The magnet ring of an outer-rotor motor has to be carried from behind, past the windings, on a small central bearing. Design the piece that joins them. It passes 1.86 N·m at peak and turns at 3,000 rpm; 1,000 a year.

Datum is the front face of the rear bearing; distances run rearward.

- Rear bearing: 10 × 15 × 4 mm, inner ring land 11.3 mm, from 0 to 4.
- Pinion: 9-tooth spline, 5.38 mm over its tips, from 0 to 6.3. It is bonded into your part.
- Magnet ring: steel, seat 64.9 mm across from 3.1 to 5.5.
- Windings end at 3.7, out to 58.4 mm diameter. The planet carrier, 32.5 mm across, ends at 3.9.
- Housing floor at 6.3, open inside 44 mm.
- Angle sensor: face at 10.1 on the axis. It reads a 6 × 2.5 mm magnet that you carry about 1 mm away.

Between the carrier at 3.9 and the housing floor at 6.3 there are 2.4 mm for a spinning web. I make it 1.5 mm thick, from 4.3 to 5.8, which leaves 0.4 mm in front and 0.5 mm behind. 7075-T6 keeps so thin a web stiff and light, and doesn't disturb the sensor's magnet as steel would.

Six spokes, 5 mm wide, join hub and rim. At the hub each carries only about 1.86 / (6 × 0.011) = 28 N, so the rest of the web is milled away to save inertia.

The rim is 64.96 mm across, a 0.06 mm press in the magnet ring. It reaches forward round the windings to give that seat its length.

The hub has a 10.01 mm journal for the bearing and an 11.3 mm shoulder behind it. Journal and a 4.3 mm bore are turned in one chucking. The spline's grooves, 5.4 mm across, can't be turned; they are wire-cut through the hub, centred on that bore, so the pinion, which sits in them by its tips, runs true to the bearing. At the rear the hub extends to 9.0, with a pocket for the sensor magnet.

The part in FreeCAD (millimetres):

```python
"""Rotor disc. The front face of the rear bearing, the brief's datum, lies at z = -14.3, and rearward is -z."""

import math
import FreeCAD as App
import Part
from FreeCAD import Vector

EDGE = 0.3  # broken edges and lead-ins
FINE_EDGE = 0.2
GLUE = 0.04  # play on the diameter of a bonded seat
BEARING_FIT = 0.01  # of a ball bearing's ring: tight where it is pressed, loose where it slides
REAR_BEARING = (10, 11.3, 13.7, 15, 4)  # 6700; clearance C4, as its thin inner ring is pressed on an aluminium hub that runs warm
REAR_JOURNAL_D = REAR_BEARING[0] + BEARING_FIT
Z_REAR_BEARING = -14.3
Z_ROTOR_SHOULDER = Z_REAR_BEARING - REAR_BEARING[4]
MODULE, PRESSURE_ANGLE = 0.5, 20  # a stock hob
SUN_TEETH = 9
SUN_SHIFT = 0.54
SPLINE_D = 5.4
SPLINE_BORE_D = 4.3
Z_SPLINE = Z_REAR_BEARING
YOKE_SEAT_D = 64.9
YOKE_PRESS = 0.06
Z_YOKE_SEAT = -17.4
ROTOR_RIM_D, ROTOR_HUB_D, Z_WEB, Z_WEB_BACK, Z_ROTOR_END = 62, 10, -18.6, -20.1, -23.3
SPOKES, SPOKE_WIDTH, VENT_INNER_D, VENT_OUTER_D, VENT_R = 6, 5, 22, 58, 3
TARGET_D, TARGET_HEIGHT = 6, 2.5  # encoder magnet


def polar(radius, angle):
    return Vector(radius * math.cos(math.radians(angle)), radius * math.sin(math.radians(angle)), 0)


def chamfered(corners):
    """(radius, z) points of a turned outline from its (diameter, z) or (diameter, z, chamfer) corners."""
    points, out = [(c[0] / 2, c[1]) for c in corners], []
    for k, (corner, here) in enumerate(zip(corners, points)):
        if len(corner) == 2:
            out.append(here)
            continue
        for other in (points[k - 1], points[(k + 1) % len(points)]):
            share = corner[2] / math.dist(here, other)
            out.append((here[0] + (other[0] - here[0]) * share, here[1] + (other[1] - here[1]) * share))
    return out


def half_section(*corners):
    points = [Vector(r, 0, z) for r, z in chamfered(corners)]
    return Part.Face(Part.makePolygon(points + points[:1]))


def flank(teeth, shift, thinning, root_d, tip_d, count=5):
    """(radius, half angle of the tooth) along an involute flank, from root to tip."""
    alpha = math.radians(PRESSURE_ANGLE)
    base = MODULE * teeth / 2 * math.cos(alpha)
    half = (math.pi / 2 + 2 * shift * math.tan(alpha) - thinning / MODULE) / teeth + math.tan(alpha) - alpha
    first, last = (math.sqrt(max((d / 2 / base) ** 2 - 1, 0)) for d in (root_d, tip_d))
    rolls = [first + (last - first) * k / (count - 1) for k in range(count)]
    return [(base * math.hypot(1, t), math.degrees(half - t + math.atan(t))) for t in rolls]


def gear_face(teeth, shift, thinning, root_d, tip_d, arcs=1):
    """An involute outline with a tooth on +x; for inner teeth it is the hole."""
    side = flank(teeth, shift, thinning, root_d, tip_d, 2 * arcs + 1)
    foot, step = side[0][1], 360 / teeth
    edges = []
    for middle in (k * step for k in range(teeth)):
        for way in (-1, 1):
            points = [polar(r, middle + way * a) for r, a in side]
            for k in range(arcs):
                edges.append(Part.Arc(*points[2 * k:2 * k + 3]).toShape())
        edges.append(Part.Arc(*(polar(tip_d / 2, middle + way * side[-1][1]) for way in (-1, 0, 1))).toShape())
        edges.append(Part.Arc(*(polar(root_d / 2, middle + a) for a in (foot, step / 2, step - foot))).toShape())
    return Part.Face(Part.Wire(Part.sortEdges(edges)[0]))


SPLINE_FORM = (SUN_TEETH, SUN_SHIFT, 0, SPLINE_BORE_D, SPLINE_D)


def vent_cutter():
    """One opening between the rotor's spokes, about +x."""
    inner_r, outer_r = VENT_INNER_D / 2, VENT_OUTER_D / 2
    inner, outer = (180 / SPOKES - math.degrees(math.asin(SPOKE_WIDTH / 2 / r)) for r in (inner_r, outer_r))
    outline = Part.Wire([
        Part.makeLine(polar(inner_r, -inner), polar(outer_r, -outer)),
        Part.Arc(polar(outer_r, -outer), polar(outer_r, 0), polar(outer_r, outer)).toShape(),
        Part.makeLine(polar(outer_r, outer), polar(inner_r, inner)),
        Part.Arc(polar(inner_r, inner), polar(inner_r, 0), polar(inner_r, -inner)).toShape(),
    ])
    vent = Part.Face(outline).extrude(Vector(0, 0, Z_ROTOR_END))
    return vent.makeFillet(VENT_R, [e for e in vent.Edges if e.BoundBox.ZLength > 1])


journal_d, shoulder_d = REAR_JOURNAL_D, REAR_BEARING[1]
rim_d, pocket_d, z_pocket = YOKE_SEAT_D + YOKE_PRESS, TARGET_D + GLUE, Z_ROTOR_END + TARGET_HEIGHT
disc = half_section((0, Z_SPLINE), (journal_d, Z_SPLINE, EDGE), (journal_d, Z_ROTOR_SHOULDER), (shoulder_d, Z_ROTOR_SHOULDER), (shoulder_d, Z_WEB),
                    (ROTOR_RIM_D, Z_WEB), (ROTOR_RIM_D, Z_YOKE_SEAT), (rim_d, Z_YOKE_SEAT, FINE_EDGE), (rim_d, Z_WEB_BACK, EDGE),
                    (ROTOR_HUB_D, Z_WEB_BACK), (ROTOR_HUB_D, Z_ROTOR_END, EDGE), (pocket_d, Z_ROTOR_END, FINE_EDGE), (pocket_d, z_pocket),
                    (0, z_pocket)).revolve(Vector(0, 0, 0), Vector(0, 0, 1), 360)
disc = disc.cut(gear_face(*SPLINE_FORM, arcs=2).extrude(Vector(0, 0, Z_ROTOR_END)))
vent = vent_cutter()
for k in range(SPOKES):
    disc = disc.cut(vent.rotated(Vector(0, 0, 0), Vector(0, 0, 1), k * 360 / SPOKES))

result = disc
Part.show(result)
```
